- The floor on which six cheese pans slide, under a glowing 800 W heater. It catches spills and sends heat back up. One per grill, 100,000 a year.
- Datum: the face the pans slide on; the front is at 270°.
- Pans: wedges every 60° from 0°, middles at radius 96 mm. Their flat bottoms begin 16 mm from the lines midway between them and end at radius 128 mm. They should be guided sideways, and are lifted out over the edge.
- On those lines stand six support feet, 12 mm wide, 2 mm above datum, with 3 mm rivets at radius 123 and 133 mm. Bosses carry the deck from below at 123 mm.
- A heater flange sits at the same 2 mm level: rivets at radius 43 mm, at 90°, 210° and 330°. The heater's 6.5 mm legs pass at x = ±12, y = −6; no spill may follow them.
- The plastic base below: radius 144.2 mm, rim 8.4 mm under datum, air notches down to 11.4 mm. Overflow must miss both. At the front the base has a switch hood, 29 mm wide, that reaches 149.5 mm out, under the deck's edge. Its roof is a gutter that leads drips off to both sides: at the middle its floor is 17.6 mm and its outer lip 15.8 mm under datum.
- Fingers can reach the outer edge.

Bright 430 stainless steel reflects the heater's radiation and needs no coating. At 0.4 mm it can be drawn, embossed, trimmed and pierced in presses.

A star of six spokes, 2 mm high, does two jobs. Its flat tops, about 24 mm wide, take the support feet, and its 40° flanks steer the pans' rounded bottoms with 0.3 mm of play.

The rim is 3 mm high: it holds spills, and a hand lifts a pan over it easily. The heater's legs pass through an island 5 mm above datum, so the deck overflows at its edge before liquid reaches those holes.

Outside the rim a skirt of radius 148.5 mm hangs to 14.4 mm under datum, 3 mm below the base's air notches, so overflow drips clear of the base's wall. At the front it drips into the switch hood's gutter; there the skirt ends 1.4 mm above the lip and 3.2 mm above the gutter's floor, so it can't hang much deeper. Its cut edge is rolled inward through 270° at 1.2 mm radius, out of reach of fingers. The curl still leaves 2 mm to the base for air.

The part in CadQuery (millimetres):

```python
"""Deck."""

import math
import cadquery as cq

DECK_Z = 78
EMBOSS_ROUND = 1.3
PANS, PAN_AT, PAN_T = 6, 96, 0.5  # place and thickness
PAN_H = 12
PAN_IN = 38
PAN_CORNER = 18
PAN_SLOPE = 70
PAN_ROUND = 2.5
DECK_R, DECK_T, STAR_R, STAR_H, STAR_SLOPE, STAR_PLAY = 148.5, 0.4, 140.5, 2, 40, 0.3
STAR_CORNER = 6
DECK_RIM_H, DRIP_Z = 3, 64  # the rim holds spills and pans in; the skirt hangs outside the base, to below its rim and notches
FLOOR_R, FLOOR_ROUND = 142.6, 1.6
RIM_R, RIM_ROUND = 145.5, 2
CURL_R = 1.2  # the skirt's cut edge is rolled inward, away from fingers
PAN_Z = DECK_Z + DECK_T
CURL_Z = DRIP_Z + CURL_R - PAN_Z
ISLAND_W = 22
ISLAND_H = 3
TUBE_D = 6.5
LEG_X = 12
LEG_Y = -6
EAR_AT = 43
SHIELD_RIVET_AT = 123
FOOT_RIVET_AT = 133
RIVET_HOLE = 3.2


def tan(degrees):
    return math.tan(math.radians(degrees))


def deck_disc(depth):
    """All that lies depth under the round sheet's top face, down to the curl."""
    shift = depth * math.tan(math.atan2(DECK_RIM_H, RIM_R - FLOOR_R) / 2)
    return (
        cq.Workplane("XZ")
        .polyline([
            (0, CURL_Z),
            (0, -depth),
            (FLOOR_R + shift, -depth),
            (RIM_R + shift, DECK_RIM_H - depth),
            (DECK_R - depth, DECK_RIM_H - depth),
            (DECK_R - depth, CURL_Z),
        ])
        .close()
        .revolve(360, (0, 0, 0), (0, 1, 0))
        .edges(cq.selectors.RadiusNthSelector(0))
        .fillet(FLOOR_ROUND + depth)
        .edges(">Z")
        .fillet(RIM_ROUND - depth)
    )


def star_sketch(length, spoke, tip_round, corner_round):
    """Arms between the pans, with rounded tips and rounded corners where they meet."""
    points = []
    for k in range(PANS):
        a = math.radians((k + 0.5) * 360 / PANS)
        for x, y in ((length, -spoke), (length, spoke), (spoke / tan(180 / PANS), spoke)):
            points.append((x * math.cos(a) - y * math.sin(a), x * math.sin(a) + y * math.cos(a)))
    reach = 2 * spoke + 1
    middle = cq.selectors.BoxSelector((-reach, -reach, -1), (reach, reach, 1))
    return (
        cq.Sketch()
        .polygon(points + points[:1])
        .vertices(-middle)
        .fillet(tip_round)
        .reset()
        .vertices(middle)
        .fillet(corner_round)
        .reset()
    )


def deck_form(depth):
    """The star's slopes steer a pan's rounded bottom."""
    inset = (PAN_H - PAN_T) / tan(PAN_SLOPE) + PAN_ROUND * tan(PAN_SLOPE / 2) - (PAN_ROUND + PAN_T) * tan(STAR_SLOPE / 2) - STAR_PLAY
    spoke, shift = PAN_AT / 2 - PAN_IN + inset, depth * tan(STAR_SLOPE / 2)
    lip, root = EMBOSS_ROUND - depth, EMBOSS_ROUND + depth

    star = (
        cq.Workplane("XY", origin=(0, 0, -depth))
        .placeSketch(star_sketch(STAR_R - shift, spoke - shift, STAR_CORNER - shift, PAN_CORNER - inset + shift))
        .extrude(STAR_H, taper=90 - STAR_SLOPE)
        .faces(">Z")
        .edges()
        .fillet(lip)
    )
    # the star's foot, without the full circle around the floor
    form = (
        deck_disc(depth)
        .union(star)
        .edges(cq.selectors.BoxSelector((-DECK_R, -DECK_R, -depth - 0.01), (DECK_R, DECK_R, -depth + 0.01)))
        .filter(lambda e: e.Length() < DECK_R)
        .fillet(root)
    )

    top = STAR_H - depth
    width = ISLAND_W - 2 * shift
    island = (
        cq.Workplane("XY", origin=(0, LEG_Y, top))
        .slot2D(2 * LEG_X + width, width)
        .extrude(ISLAND_H, taper=90 - STAR_SLOPE)
        .faces(">Z")
        .edges()
        .fillet(lip)
    )
    return (
        form.union(island)
        .edges(cq.selectors.BoxSelector((-ISLAND_W, -ISLAND_W, top - 0.01), (ISLAND_W, ISLAND_W, top + 0.01)))
        .fillet(root)
    )


curl = (
    cq.Workplane("XZ", origin=(0, 0, CURL_Z))
    .moveTo(DECK_R, 0)
    .threePointArc(
        (DECK_R - CURL_R - CURL_R * math.sqrt(0.5), -CURL_R * math.sqrt(0.5)),
        (DECK_R - CURL_R, CURL_R),
    )
    .lineTo(DECK_R - CURL_R, CURL_R - DECK_T)
    .threePointArc(
        (DECK_R - CURL_R - (CURL_R - DECK_T) * math.sqrt(0.5), -(CURL_R - DECK_T) * math.sqrt(0.5)),
        (DECK_R - DECK_T, 0),
    )
    .close()
    .revolve(360, (0, 0, 0), (0, 1, 0))
)

result = (
    deck_form(0)
    .cut(deck_form(DECK_T))
    .union(curl)
    .copyWorkplane(cq.Workplane("XY", origin=(0, 0, STAR_H + ISLAND_H)))
    .polarArray(EAR_AT, 90, 360, 3)
    .hole(RIVET_HOLE)
    .polarArray(FOOT_RIVET_AT, 180 / PANS, 360, PANS)
    .hole(RIVET_HOLE)
    .polarArray(SHIELD_RIVET_AT, 180 / PANS, 360, PANS)
    .hole(RIVET_HOLE)
    .pushPoints([(-LEG_X, LEG_Y), (LEG_X, LEG_Y)])
    .hole(TUBE_D + 1)
)
```
